A free-running rover wheel has a rim of plastic pipe, 200 mm outside with a 5 mm wall, held by M8 threaded rods that run parallel to a diameter but 17 mm to one side of it. Each rod has a 13 mm nut inside the pipe and another outside, and both need a square, firm seat on the plastic, where the rod meets the surface about 10° off square. The clamp must hold as the wheel's load bends the rods twice a turn, and 32 are needed a year with no tooling to pay for.

A nut tightened straight onto the pipe would bear on one edge: across 13 mm, 10° opens a gap of 2.3 mm. A wedge-shaped ring fills it.

The true angle is asin(17 / 100) = 9.8° outside the pipe and asin(17 / 95) = 10.3° inside. A single 10° seat therefore serves both places, and all 32 are the same.

- It is sawn from thick 6063 tube, 18 mm outside with a 9 mm bore, with a slanted and a square cut in turn. The bore is the rod's clearance, so nothing needs drilling.
- Its middle thickness is 3.5 mm. The thin side still has 1.9 mm and the thick side 5.1 mm.
- The 18 mm outside spreads the nut's clamp over more plastic than the nut's own 13 mm would, but not over the whole ring, since the slanted face is flat and the pipe is round. Outside the pipe the ring bears along its middle, with 0.4 mm open at two edges; inside it bears on those two edges, with 0.4 mm open beside the bore. The plastic beds in at these places, so the nuts must be tightened again after the first runs.
- Tumbling takes the saw's burrs off before they can cut into the pipe.

The part in build123d (millimetres):

```python
"""Taper seat. Its slanted face rises towards +x; the nut bears on its top."""

from build123d import *

CLEAR = {3: 3.4, 4: 4.5, 5: 5.5, 6: 6.6, 8: 9, 10: 11}  # ISO 273 medium
ROD_D = 8
SEAT_D, SEAT_T, SEAT_SLOPE = 18, 3.5, 10  # the spokes meet the rim off square; a taper seat under each nut takes up the angle

with BuildPart() as seat:
    with BuildSketch(Plane.XY.offset(SEAT_T)):
        Circle(SEAT_D / 2)
        Circle(CLEAR[ROD_D] / 2, mode=Mode.SUBTRACT)
    extrude(amount=-2 * SEAT_T)
    split(bisect_by=Plane.XY.rotated((0, -SEAT_SLOPE, 0)))

result = seat.part
```
